The housing of a linear actuator's screw, 246.5 mm long between gearbox and nose cap. It must guide the nut and hold a strip of limit switches. Datum: screw axis, with the switches on the -x side.

- Outside: passes a clamp that opens to 36.8 mm along x. The motor's side lies 16.5 mm from the axis at +x.
- Nut: R13.3 on the +x side, flat back at x -9.5. It must not turn under 1.4 N m. A finger and a key stand on its back, 20.1 mm apart over their outer faces, and need guiding sideways.
- Switch strip: 21.2 x 1.5 mm, inner face at x -17.35, slid in from one end.
- End spigots: R13.35, with a block reaching x -18.85.
- Flush screws on the -x side: M4 at 6.5 mm from the rear end, 2.5 mm at 242 mm. Two M3 screws press on the outside, also at 6.5 mm, 45° to either side of +x.
- Part of a unit held overhead, so keep it light. 50,000 a year.

Everything the nut and strip need is constant along the length, so an extrusion gives it at no cost per piece beyond the metal. 6063 extrudes well in thin walls, and the tube weighs about 122 g.

The section is an R15 arc, two flanks and a flat at 21 mm: 36 mm in all, with 0.8 mm to spare in the clamp. Walls are 1.5 mm. The flat is 2 mm, because the rear screw's countersink is 1.45 mm deep and would leave a knife edge in a thinner wall. This screw is an M3, with a 3.4 mm hole and a 6.3 mm countersink, and not the brief's M4, which can't sit flush here: its standard head needs a 9.4 mm countersink, which would be 2.45 mm deep and break through the flat, and in one of 7.5 mm it would stand up to 0.95 mm proud, more than the clamp has to spare. The gearbox's designer is therefore asked for an M3 thread in the spigot's block, in place of the M4.

Two 1.5 mm rails stand 0.2 mm behind the nut's back and stop it turning. At an 11 mm lever, 1.4 N m puts about 130 N on one rail. Their tips are 20.4 mm apart, so they also guide finger and key with 0.15 mm a side. Two smaller ribs form a 1.8 mm groove for the strip.

After sawing, only the two countersunk holes are drilled. Anodising gives the nut a hard surface to run on.

The part in FreeCAD (millimetres):

```python
"""Outer tube. z is 0 at its rear end, on the screw's axis, which is also the rod's. Stations (_AT) count from the actuator's rear pin hole, 31.5 mm behind that end."""

import math
import FreeCAD as App
import Part
from FreeCAD import Vector

FLAT = 21  # from the rod to the flat side of gearbox and tube
FLAT_HALF = 12
SIDE_SCREW_AT = 38
TUBE_AT, CAP_AT = 31.5, 278
TUBE_L = CAP_AT - TUBE_AT
TUBE_R = 15
TUBE_WALL, TUBE_FLAT_WALL = 1.5, 2
TUBE_EDGE_R = 0.8
TUBE_BORE_R = TUBE_R - TUBE_WALL
INNER_FLAT = FLAT - TUBE_FLAT_WALL
GROOVE_W, GROOVE_RIB, GROOVE_MOUTH = 1.8, 1.2, 18.8  # for the switch strip
RAIL_T, RAIL_MOUTH = 1.5, 20.4  # two rails guide the nut's flat back
CAP_SCREW_AT = 273.5
SIDE_HOLE, SIDE_HEAD_D = 3.4, 6.3  # M3: the countersink for an M4 would break through the flat
CAP_SCREW_HOLE, CAP_HEAD_D = 3, 5
TUBE_HOLES = [(SIDE_SCREW_AT, SIDE_HOLE, SIDE_HEAD_D), (CAP_SCREW_AT, CAP_SCREW_HOLE, CAP_HEAD_D)]
NUT_PLAY = 0.2  # a side, in the tube
NUT_BACK = 9.5  # its flat runs on the tube's rails, and passes over the switches


def tan(degrees):
    return math.tan(math.radians(degrees))


def polar(radius, degrees):
    return (radius * math.cos(math.radians(degrees)), radius * math.sin(math.radians(degrees)))


def bearing_of(start, end):
    return math.degrees(math.atan2(end[1] - start[1], end[0] - start[0]))


def long_edges(shape):
    return [e for e in shape.Edges if abs(e.Length - TUBE_L) < 1e-3]


def pear(radius, flat, corner):
    """The tube's section, or one parallel to it, over the tube's length: an arc, two flanks and a flat."""
    normal = bearing_of((0, 0), (-FLAT, FLAT_HALF)) - math.degrees(math.acos(TUBE_R / math.hypot(FLAT, FLAT_HALF)))
    x, y = polar(radius, normal)
    half = y - (flat + x) * tan(normal - 90)
    sides = Part.makePolygon([Vector(x, y, 0), Vector(-flat, half, 0), Vector(-flat, -half, 0), Vector(x, -y, 0)])
    arc = Part.Arc(Vector(x, -y, 0), Vector(radius, 0, 0), Vector(x, y, 0)).toShape()
    solid = Part.Face(Part.Wire(sides.Edges + [arc])).extrude(Vector(0, 0, TUBE_L))
    return solid.makeFillet(corner, [e for e in long_edges(solid) if abs(e.CenterOfMass.x + flat) < 1e-3])


def rib(x, y, thickness):
    """A rounded bar along the tube, centred on x and y."""
    bar = Part.makeBox(thickness, 4, TUBE_L, Vector(x - thickness / 2, y - 2, 0))
    return bar.makeFillet(0.4, long_edges(bar))


ribs = []
for side in (1, -1):
    ribs.append(rib(GROOVE_W + GROOVE_RIB / 2 - INNER_FLAT, side * (GROOVE_MOUTH / 2 + 2), GROOVE_RIB))
    ribs.append(rib(-NUT_BACK - NUT_PLAY - RAIL_T / 2, side * (RAIL_MOUTH / 2 + 2), RAIL_T))

room = pear(TUBE_BORE_R, INNER_FLAT, 0.4)
for bar in ribs:
    room = room.cut(bar)

tube = pear(TUBE_R, FLAT, TUBE_EDGE_R).cut(room)
for station, hole, head in TUBE_HOLES:
    place = Vector(-FLAT, 0, station - TUBE_AT)
    inward = Vector(1, 0, 0)
    tube = tube.cut(Part.makeCylinder(hole / 2, TUBE_FLAT_WALL + 1, place, inward))
    tube = tube.cut(Part.makeCone(head / 2, 0, head / 2, place, inward))  # 90 degree countersink

result = tube
Part.show(result)
```
